Fry baskets have thin wire handles that a robot can't hold firmly. A block fixed to the handle gives its jaws something to grip.

Datum: midway between the two upright handle wires, at their centres.

- The wires are 5 mm thick and 18 mm apart. They are bare for 28.5 mm below the datum and 30 above.
- A flat clamp plate presses the wires from the front, with four M5 screws on 40 mm across × 34 mm high.
- The jaws close to 60 mm apart. Each has a round-ended pocket, 12.2 wide, 30.2 tall and 6.5 deep, centred 9.7 mm behind the datum, with a 1.5 mm lead-in.
- The jaws squeeze with 400 N. The loaded basket weighs 3.5 kg and twists the block with up to 5.8 Nm about the jaws' line.
- The jaws must find it when it stands 2 mm out of place.
- Hot wires, oil, dishwashing. 300 a year.

Greasy friction can't hold the twist: 2 × 400 × 0.1 N at a mean radius of about 15 mm gives only 1.2 of the 5.8 Nm. The block therefore has a solid key on each side, 12 × 30 mm and 6 high, which stands in the jaw's pocket with 0.2 mm of play. Its edge has a 1.5 mm chamfer; with the pocket's own lead-in that catches about 3 mm.

The body measures 24 × 60 × 50 mm. It fills the distance between the jaws and fits on the 58.5 mm of bare wire. Two grooves in the front, 5.1 mm wide, are 4.8 deep, so the wires stand 0.2 mm proud and the clamp plate presses on them and not on the block. The M5 threads are 10 mm deep.

I mill it from stainless steel 304 bar, which minds neither the heat nor the dishwashing. It is tumbled, so that no sharp edge meets a hand or a jaw, and left bare.

Aluminium would be lighter and quicker to mill, but it doesn't stand the dishwashing: alkaline detergent dissolves the anodising and then the aluminium. In steel the block weighs 0.57 kg instead of 0.20, but on the jaws' line, where it adds no twist.

Stainless screws can seize in stainless threads, so the M5 screws go in wet with threadlocker, never dry. The clamp plate is washed with the block, so I ask its designer for stainless steel 304 too, in the same sizes.

The part in CadQuery (millimetres):

```python
"""Grip block, of bare stainless steel 304. X points to the front and Z up. The origin is on the robot's tool flange; the brief's datum lies at X -4.3, Y 0, Z -135."""

from math import radians, tan
import cadquery as cq

PITCH = {2.5: 0.45, 3: 0.5, 4: 0.7, 5: 0.8, 6: 1, 8: 1.25}
DRILL_POINT = 140
JAW_KEY = 6
KEY_LEAD_IN = 1.5
BLOCK = (24, 60, 50)
BLOCK_X = -14
BLOCK_Z = -135
BLOCK_KEY = (12, 30)
CLAMP_SCREWS = (40, 34)
WIRE = 5
HANDLE_GAUGE = 18


def corners(w, h):
    return [(x * w / 2, y * h / 2) for x, y in ((1, 1), (-1, 1), (-1, -1), (1, -1))]


def point_length(d, point=DRILL_POINT):
    return d / 2 / tan(radians(point / 2))


def tapped(d, depth):
    """A tapped hole that goes down from the origin, drilled two pitches past its thread."""
    core, end = d - PITCH[d], depth + 2 * PITCH[d]
    outline = [(0, 0.5), (d, 0.5), (d, -depth), (core, -depth), (core, -end), (0, -end - point_length(core))]
    return (
        cq.Workplane("XZ")
        .polyline([(d / 2, z) for d, z in outline])
        .close()
        .revolve(360, (0, 0, 0), (0, 1, 0))
        .val()
    )


def key_outline():
    """The key on each side of the grip block, in X and Z."""
    return cq.Workplane("XZ", origin=(BLOCK_X, 0, BLOCK_Z)).slot2D(BLOCK_KEY[1], BLOCK_KEY[0], 90)


WIRE_X = BLOCK_X + BLOCK[0] / 2 - WIRE / 2 + 0.2  # the handle wires stand 0.2 proud of their grooves

keys = (
    key_outline()
    .extrude(BLOCK[1] / 2 + JAW_KEY, both=True)
    .faces("<Y or >Y")
    .edges()
    .chamfer(KEY_LEAD_IN)
)

grooves = (
    cq.Workplane("XY", origin=(WIRE_X, 0, BLOCK_Z))
    .pushPoints([(0, side * HANDLE_GAUGE / 2) for side in (1, -1)])
    .box(WIRE, WIRE + 0.1, BLOCK[2])
)

screw = tapped(5, 10)
clamp_holes = (
    cq.Workplane("YZ", origin=(WIRE_X + WIRE / 2 - 0.2, 0, BLOCK_Z))
    .pushPoints(corners(*CLAMP_SCREWS))
    .eachpoint(lambda loc: screw.moved(loc), True)
)

result = (
    cq.Workplane("XY", origin=(BLOCK_X, 0, BLOCK_Z))
    .box(*BLOCK)
    .union(keys)
    .cut(grooves)
    .cut(clamp_holes)
)
```
